- A robot's aluminium forearm tube turns in an oil-filled housing. This part gives the lip seal at the neck something durable to run on.
- Distances run from the tube's Ø120 shoulder toward the housing.
- Tube journal: Ø80.02, from 0 to 25 mm.
- Ball bearing 80 × 100 × 10: starts at 15 mm and must be backed on its inner ring only, which is Ø90 outside.
- Seal 105 × 120 × 7: sits from 3 to 10 mm, with its lip at about 8 mm.
- Housing bore: Ø110 from 10 to 14 mm, then Ø100.
- Assembly: tube, bearing and this part are pushed through the seal already in place, bearing first.
- Motion: up to 320°/s, to and fro. No thrust.
- 60 a year.

An aluminium journal would soon be grooved by the lip, so the track is a separate ring of 42CrMo4. It is turned from hollow bar, hardened, then ground to Ø105.

The ring is 15 mm long and fills the space between shoulder and bearing. Its full diameter runs from 0.5 to 10.5 mm, which keeps the lip at 8 mm on ground metal. From there a slope drops 1.5 mm in radius over 2.5 mm. This end enters the seal first, and the slope opens the lip instead of cutting it.

The last 2 mm are a Ø86 nose. It touches only the bearing's inner ring and keeps the large diameter 1 mm clear of the housing's step at 14 mm.

The bore is 79.98 mm, a 0.04 mm press on the journal. Retaining compound closes the leak path under the ring. Both bore mouths are chamfered for pressing.

The part in CadQuery (millimetres):

```python
"""Neck ring."""

import cadquery as cq

GRIP = 0.02  # of a press fit; a bearing that is pressed in has an N7 seat, and one that slides in H7

ELBOW_FRONT = 122
FRONT_BEARING = (80, 100, 10)
FRONT_BEARING_U = 100
NECK_SEAL = (105, 120, 7)
NECK_U = ELBOW_FRONT + 3


def seal_track(bore, d, long, nose=0):
    """A hardened ring for a lip seal; its far end leads the lip on and bears on a bearing's inner ring, if need be by a narrower nose."""
    end = long - 2 * (nose > 0)
    return [(d / 2 - 0.5, 0), (d / 2, 0.5), (d / 2, end - 2.5), (d / 2 - 1.5, end), *([(nose / 2, end), (nose / 2, long)] if nose else []),
            (bore / 2 + 0.8, long), (bore / 2, long - 1.5), (bore / 2, 0.8), (bore / 2 + 0.8, 0)]


NECK_RING = seal_track(FRONT_BEARING[0] - GRIP, NECK_SEAL[0], NECK_U - FRONT_BEARING_U - FRONT_BEARING[2], FRONT_BEARING[0] + 6)

result = cq.Workplane("XZ").polyline(NECK_RING).close().revolve(360, (0, 0), (0, 1))
```
